The circuit board that runs a drone's pumps and sprayers sits on the tank's rear wall, in fertiliser mist and under the evening hose, and needs a case; one per drone, 1,000 a year. From the case's centre, the wall offers two M5 threads at x = ±91, and the board measures 150 × 44 × 1.6 mm with screw holes at x = ±70, y = ±17 and at (12, -17) and (-12, 17). Ten sealed sockets must plug in from outside, each snapping into a round hole: one of 16 mm for the 67 V supply, four of 14 mm for pumps and booms, three of 12 mm and two of 10 mm for signals, with plug collars 5 mm wider than the holes, and a 3 mm light pipe shows the status.

Water must stay out of eleven openings, so I make the case a one-piece cup with every opening in its face. The only joint is at the back, where a plate is bonded on. Glass-filled nylon, injection moulded, is stiff enough for the snap-in sockets at a 2.5 mm wall.

The cup is 164 × 56 mm and 26 mm deep. The sockets stand in two rows 22 mm apart, at 24 mm pitch. The largest collars are 21 and 19 mm wide, so across the rows 2 mm stays free between them. Because the holes differ in size, a 67 V plug can't go into a signal socket.

Six bosses come down from the face and hold the board 6 mm above the back. That leaves about 16 mm over it for tall components and the sockets' tails. A 3 mm flange carries the two 5.5 mm holes for the wall's screws outside the sealed room. The walls have 1.5° of draft, so the cup slides off its core.

The part in FreeCAD (millimetres):

```python
"""Board case."""

import math

import FreeCAD as App
import Part
from FreeCAD import Vector

UP = Vector(0, 0, 1)
DOWN = Vector(0, 0, -1)
SIDES = (1, -1)
MOULD_DRAFT = 1
PCB_T = 1.6
CASE_PORTS = {name: (24 * k, y, d) for y, row in (
    (11, {"pump 1": 14, "flow meter": 12, "level gauge": 12, "CAN": 12, "inlet": 16}),
    (-11, {"boom 1": 14, "port cells": 10, "starboard cells": 10, "pump 2": 14, "boom 2": 14}),
) for k, (name, d) in enumerate(row.items(), -2)}
CASE_SIZE = (164, 56, 26)
CASE_WALL = 2.5
CASE_EAR = 91
TANK_PCB_SCREWS = [(s * x, s * y) for s in SIDES for x, y in ((70, 17), (70, -17), (12, -17))]
CASE_BOARD = 6
LAMP_AT = (-35.5, 10)


def oblong(wide, high, radius, z=0):
    """A wire round a rectangle with rounded corners, at height z."""
    x, y = wide / 2 - radius, high / 2 - radius
    corners = ((x, y, 0), (-x, y, 90), (-x, -y, 180), (x, -y, 270))
    arcs = [Part.makeCircle(radius, Vector(cx, cy, z), UP, a, a + 90) for cx, cy, a in corners]
    edges = []
    for arc, following in zip(arcs, arcs[1:] + arcs[:1]):
        edges += [arc, Part.makeLine(arc.Vertexes[-1].Point, following.Vertexes[0].Point)]
    return Part.Wire(edges)


def rod(d, at, along, length, end_d=None):
    """A cylinder, or with end_d a cone."""
    if end_d is not None:
        return Part.makeCone(d / 2, end_d / 2, length, Vector(*at), along)
    return Part.makeCylinder(d / 2, length, Vector(*at), along)


def prism(wide, high, radius, deep, taper, edge=0):
    """A rounded oblong drawn up from z = 0, narrowing by the taper, its far edge rounded."""
    inset = deep * math.tan(math.radians(taper))
    body = Part.makeLoft([
        oblong(wide, high, radius),
        oblong(wide - 2 * inset, high - 2 * inset, radius - inset, deep),
    ], True, True)
    if edge:
        body = body.makeFillet(edge, [e for e in body.Edges if e.CenterOfMass.z > deep - 0.01])
    return body


def case_body(size, wall=0):
    wide, high, deep = size
    return prism(wide - 2 * wall, high - 2 * wall, 6 - wall, deep - wall, 1.5, 4 - wall)


CASE_BOSS = CASE_BOARD + PCB_T


def board_case(size, flange, ears, screws, openings):
    """A cup with a flange; the board hangs from bosses in it. Ears and openings are x, y and diameter."""
    deep = size[2]
    case = case_body(size).fuse(prism(*flange, 7, 3, MOULD_DRAFT))
    case = case.cut(case_body(size, CASE_WALL))

    bosses = [rod(6.4, (x, y, deep - 1), DOWN, deep - 1 - CASE_BOSS, 6) for x, y in screws]
    case = case.fuse(bosses).removeSplitter()

    holes = [rod(2.3, (x, y, CASE_BOSS), UP, deep - CASE_WALL - CASE_BOSS, 2) for x, y in screws]
    holes += [rod(d, (x, y, 0), UP, 3) for x, y, d in ears]
    holes += [rod(d, (x, y, deep), DOWN, CASE_WALL) for x, y, d in openings]
    return case.cut(holes).removeSplitter()


CASE_SHELL = (CASE_SIZE, (2 * CASE_EAR + 16, 20), [(s * CASE_EAR, 0, 5.5) for s in SIDES])

result = board_case(*CASE_SHELL, TANK_PCB_SCREWS, [(*LAMP_AT, 3), *CASE_PORTS.values()])
Part.show(result)
```
